One half of a robot's wrist needs a skin, on the side toward -y; another piece closes the far side. The datum is the wrist's pitch axis, which runs along y; z points up the forearm.

The part rides on a metal link, whose front face lies at y = -16 with one M2.5 thread at z = -18.5. Screw heads on that face stand out 1.5 mm. The pitch actuator, 30 mm across and 26 mm long about the axis, stays visible above z = -8.

The forearm's sleeve ends 7 mm above the axis and is 32 × 42.6 mm inside; the wrist pitches 45 degrees each way in it. Below, the hand's shell begins at z = -44, is 43 × 42 mm inside and rolls 45 degrees each way about an axis at z = -37. The hand's 3 mm metal plate swings there between x = 13 and 16. No load but handling; 200 a year.

This is a thin skin between two moving mouths, with curves in every direction and no load. I print it in black resin, 1.5 mm thick.

Above z = -8 I cut the middle away, because the actuator's case is the skin there. Only a cheek remains in front of it. The cheek is 31 mm wide with a rounded top, so it can roll inside the 32 mm sleeve, and its inner face passes the link's screw heads with about 1 mm to spare.

Toward the hand the section changes to 41 mm across and 36 mm deep. With the hand straight it ends 0.5 mm above the hand's shell. When the hand rolls, one side of the shell rises outside it, and the smaller depth leaves about 1 mm for that. A 4 mm slot from x = 12.5 to 16.5 lets the hand's plate swing through the lower rim.

One M2.5 screw holds it. A 7 mm boss reaches from the link's face out to the skin, and the head sits sunk on a 2 mm floor.

CAD program (build123d, mm):

```python
"""Wrist cover. One half of the wrist's skin, on the link. Its cheek rolls inside the sleeve, and its lower rim inside the hand."""

import math
from bisect import bisect
from dataclasses import dataclass
from functools import cache
from itertools import accumulate
from build123d import *

WRIST_LINK = 37
WRIST_ROWS = [(-43.5, -20.5, 20.5, -18, 18, 4, 0), (-30, -20.5, 20.5, -18.5, 18.5, 4, 0), (-16, -18.5, 18.5, -20, 20, 4, 0), (-1, -15.5, 15.5, -20.3, 20.3, 4, 0), (15.5, -15.5, 15.5, -20.3, 20.3, 4, 0)]
CLEARANCE = {2: 2.4, 2.5: 2.9, 3: 3.4, 4: 4.5, 5: 5.5, 6: 6.6, 8: 9}  # ISO 273
PITCH = {2: 0.4, 2.5: 0.45, 3: 0.5, 4: 0.7, 5: 0.8, 6: 1, 8: 1.25}
BUTTON_HEAD = {2.5: (4.7, 1.5, 1.5), 3: (5.7, 1.65, 2), 4: (7.6, 2.2, 2.5), 5: (9.5, 2.75, 3)}  # ISO 7380
SCREW_LENGTHS = (4, 5, 6, 8, 10, 12, 14, 16, 20, 25, 30, 35, 40, 45, 50, 60, 70)
BOSS_D = 10
WRIST_D = 30
WRIST_L = 26
EAR_D = 22
EAR_T = 3
WRIST_WEB, WRIST_COVER, WRIST_COVER_OPEN, COVER_BOSS = 5, 1.5, -8, 7  # the cover's wall, and the height above which only its cheek stands
UPRIGHT = Plane((0, 0, 0), x_dir=(0, 0, 1), z_dir=(0, 1, 0))  # rows run up z; "above" is the back


def section(x, y0, y1, z0, z1, n, mid, slope, side):
    """The outline across X at x: y0 to y1 wide at height mid, z0 to z1 high. n: 2 an ellipse, 3 full, 6 nearly square; (above, below) if they differ. Both halves lean in from mid by slope, the draft."""
    y, half, edges = (y0 + y1) / 2, (y1 - y0) / 2, []
    for high, power in zip((z1 - mid, z0 - mid), n if isinstance(n, tuple) else (n, n)):
        if abs(high) < 1e-6:
            edges.append(Edge.make_line((x, y1, mid), (x, y0, mid)))
            continue
        lean = min(slope * abs(high), 0.6 * half)
        turns = [k * math.pi / 400 for k in range(401)]
        rise = [abs(math.sin(t)) ** (2 / power) if 0 < k < 400 else 0 for k, t in enumerate(turns)]
        fine = [complex(y + (half - lean * r) * math.copysign(abs(math.cos(t)) ** (2 / power), math.cos(t)), mid + high * r) for t, r in zip(turns, rise)]
        run = [0, *accumulate(abs(b - a) for a, b in zip(fine, fine[1:]))]
        spots = [(bisect(run, s := run[-1] * k / 12) - 1, s) for k in range(1, 12)]
        flat = [fine[0], *(fine[i] + (fine[i + 1] - fine[i]) * ((s - run[i]) / (run[i + 1] - run[i])) for i, s in spots), fine[-1]]
        points = [Vector(x, p.real, p.imag) for p in flat]
        ways = [Vector(0, -lean, way * high).normalized() * (run[-1] / 12) for way in (1, -1)]
        edges.append(Edge.make_spline(points, ways, parameters=list(range(13)), scale=False))
    return Wire([edges[side < 0], Edge.make_line((x, y0, mid), (x, y1, mid))] if side else edges)


def rounded(s, depth, how):
    """Rows that close the end s over depth: a "dome", a barrel about "y" or "z" (which narrows at its tip, for draft), or "flat" with an edge of that radius."""
    x, y0, y1, z0, z1, n, mid = s
    y, out = (y0 + y1) / 2, []
    for f in (0.12, 0.2, 0.3, 0.4, 0.5, 0.6, 0.7, 0.8, 0.87, 0.93, 0.97, 0.99, 1):
        fy, fz = {"dome": (f, f), "y": (1, f), "z": (f, 1 - (1 - f) ** 4 * 1.3), "flat": (1, 1)}[how]
        edge = abs(depth) * (1 - f) * (how == "flat")
        out.append((x + depth * (1 - math.sqrt(1 - f * f)), y + (y0 - y) * fy + edge, y + (y1 - y) * fy - edge, mid + (z0 - mid) * fz + edge, mid + (z1 - mid) * fz - edge, n, mid))
    return out


def even(rows):
    """Rows at even steps, on curves that pass through the given ones and never overshoot them: a loft through uneven sections bulges."""
    flat = [(*r[:5], *(r[5] if isinstance(r[5], tuple) else (r[5], r[5])), r[6]) for r in rows]
    steps = [math.hypot(b[0] - a[0], max(abs(v - u) for u, v in zip(a[1:5], b[1:5]))) for a, b in zip(flat, flat[1:])]
    rates = [[(v - u) / h for u, v in zip(a, b)] for a, b, h in zip(flat, flat[1:], steps)]
    slopes = [rates[0], *([2 * p * q / (p + q) if p * q > 0 else 0 for p, q in zip(a, b)] for a, b in zip(rates, rates[1:])), rates[-1]]
    out, count = [], min(max(round(sum(steps) / 15), 20), 40)
    for i in range(count):
        s, k = i * sum(steps) / (count - 1), 0
        while k < len(steps) - 1 and s > steps[k]:
            s, k = s - steps[k], k + 1
        t, h = s / steps[k], steps[k]
        r = [(1 + 2 * t) * (1 - t) ** 2 * a + t * (1 - t) ** 2 * h * p + t * t * (3 - 2 * t) * b + t * t * (t - 1) * h * q for a, b, p, q in zip(flat[k], flat[k + 1], slopes[k], slopes[k + 1])]
        out.append((*r[:5], (r[5], r[6]), r[7]))
    return out


def laid(rows, wall, start, end, past):
    rows = [(*r[:5], r[5] if len(r) > 5 else 2.5, r[6] if len(r) > 6 else (r[3] + r[4]) / 2) for r in rows]
    if wall:
        slope = lambda k, i: (rows[min(k + 1, len(rows) - 1)][i] - rows[max(k - 1, 0)][i]) / (rows[min(k + 1, len(rows) - 1)][0] - rows[max(k - 1, 0)][0])
        rows = [(r[0], *(r[i] + wall * math.hypot(1, slope(k, i)) * (1 if i % 2 else -1) for i in range(1, 5)), *r[5:]) for k, r in enumerate(rows)]
    for way, how in ((1, start), (-1, end)):
        first, rest = (rows[0], rows[1:]) if way > 0 else (rows[-1], rows[-2::-1])
        first = (first[0] + way * (wall if how else -past * bool(wall)), *first[1:])
        rows = ((rounded(first, way * max(how[0] - wall, 1), how[1]) if how else [first]) + rest)[::way]
    return even(rows)


def body(rows, wall=0.0, start=None, end=None, side=0, past=1.0, draft=0.0, at=UPRIGHT):
    """A smooth solid along X through rows (x, y0, y1, z0, z1, n, mid); n and mid may be left off; mid = z0 (a flat bottom) is for solid bodies with square or dome ends only.
    start, end: (depth, "dome", "y", "z" or "flat") closes that end inside the first or last x, round or with an edge radius, and the next row lies further in than depth; None cuts it square and leaves it open.
    With wall: the room inside, which runs past an open end. side: 1 or -1 gives only what lies above or below mid; a room then reaches 1 past it, so that a half shell is the one less the other. at: where X, Y and Z lie."""
    rows = [(*r[:6], r[6] - side * bool(wall)) for r in laid(rows, wall, start, end, past)]
    near = [(rows[max(k - 1, 0)], rows[min(k + 1, len(rows) - 1)]) for k in range(len(rows))]
    steep = [min(math.hypot(1, max(abs(b[1] - a[1]), abs(b[2] - a[2])) / (b[0] - a[0])), 4) for a, b in near]
    return Solid.make_loft([at * section(*r, math.tan(math.radians(draft)) * s, side) for r, s in zip(rows, steep)])


X = Vector(1, 0, 0)
Y = Vector(0, 1, 0)
ON_FACE = (Align.CENTER, Align.CENTER, Align.MIN)


def facing(origin, way, across):
    """A place whose z points along way, and its x along across."""
    return Plane(origin, x_dir=across, z_dir=way).location


def front(y):
    """The sketch plane (x, z) at that y; it extrudes toward the front."""
    return Plane.XZ.offset(-y)


def drill(at, points, d, start, depth, mode=Mode.SUBTRACT):
    with Locations(*[at * Pos(x, y, start) for x, y in points]):
        Cylinder(d / 2, depth, align=ON_FACE, mode=mode)


CENTRE = [(0, 0)]


@dataclass
class Screws:
    """A pattern of screws. The heads bear at z = start of the place at; the shanks run along its z through grip, then into a thread of that depth."""
    at: Location
    points: list
    d: float
    grip: float
    depth: float
    start: float = 0
    button: bool = False
    blind: bool = True

    @property
    def length(self):
        return max(n for n in SCREW_LENGTHS if n <= self.grip + self.depth - 3.2 * PITCH[self.d] * self.blind + 1e-6)

    def clear(self):
        drill(self.at, self.points, CLEARANCE[self.d], self.start, self.grip)

    def tap(self):
        drill(self.at, self.points, self.d, self.start + self.grip, self.depth)

    def threads(self):
        ends = [[tuple((self.at * Pos(x, y, self.start + self.grip + z)).position) for z in (0, self.depth)] for x, y in self.points]
        return [{"male": False, "d": self.d, "pitch": PITCH[self.d], "from": a, "to": b} for a, b in ends]


WEB_Z = -WRIST_D / 2 - 1
WRIST_COVER_SCREWS = {way: Screws(facing((x, y, WEB_Z - WRIST_WEB / 2), Y * way, X), CENTRE, 2.5, 2, 6, start=-2, button=True)
                      for way, x, y in ((1, 0, -WRIST_L / 2 - EAR_T), (-1, -10, EAR_D / 2))}
HAND_FACE = WRIST_L / 2


def pocket(x0, x1, y0, y1, z0, z1):
    with Locations((x0, y0, z0)):
        Box(x1 - x0, y1 - y0, z1 - z0, align=Align.MIN, mode=Mode.SUBTRACT)


SEAM = 0.15  # each half stands back so far


@cache
def skin(rows, wall, start=None, end=None, facet=None):
    """The hollow skin, and the body to the middle of its wall, at which bosses end. facet: three points of a flat on its front."""
    solids = [body(rows, depth, start, end) for depth in (0, wall, wall / 2)]
    if facet:
        a, b, c = map(Vector, facet)
        across = (b - a).cross(c - a)
        flat = Plane(a, z_dir=across * across.Y)
        solids = [solid.split(flat.offset(depth), Keep.TOP) for solid, depth in zip(solids, (0, wall, wall / 2))]
    return solids[0] - solids[1], solids[2]


def keep_half(way, y=0):
    split(bisect_by=front(y - way * SEAM), keep=Keep.TOP if way > 0 else Keep.BOTTOM)


def bosses(at, points, within, d=BOSS_D):
    """Posts from the plane at along its z, out to the skin."""
    with BuildPart() as posts:
        drill(at, points, d, 0, 150, Mode.ADD)
        add(within, mode=Mode.INTERSECT)
    return posts.part


way = 1

hollow, within = skin(tuple(WRIST_ROWS), WRIST_COVER, end=(WRIST_ROWS[-1][0], "z"))
screws = WRIST_COVER_SCREWS[way]
with BuildPart() as cover:
    add(hollow)
    keep_half(way)
    pocket(-WRIST_D, WRIST_D, -WRIST_L / 2 - 0.5, WRIST_L / 2 + EAR_T + 0.4, WRIST_COVER_OPEN, WRIST_D)  # the pitch actuator's case is the skin here
    pocket(HAND_FACE - 0.5, HAND_FACE + EAR_T + 0.5, -WRIST_D, WRIST_D, -2 * WRIST_LINK, -WRIST_LINK - 2)  # the hand's plate swings here
    add(bosses(screws.at * Rot(180, 0, 0), CENTRE, within, COVER_BOSS))
    screws.clear()
    drill(screws.at, CENTRE, BUTTON_HEAD[2.5][0] + 0.3, screws.start - WRIST_D, WRIST_D)

result = cover.part
```
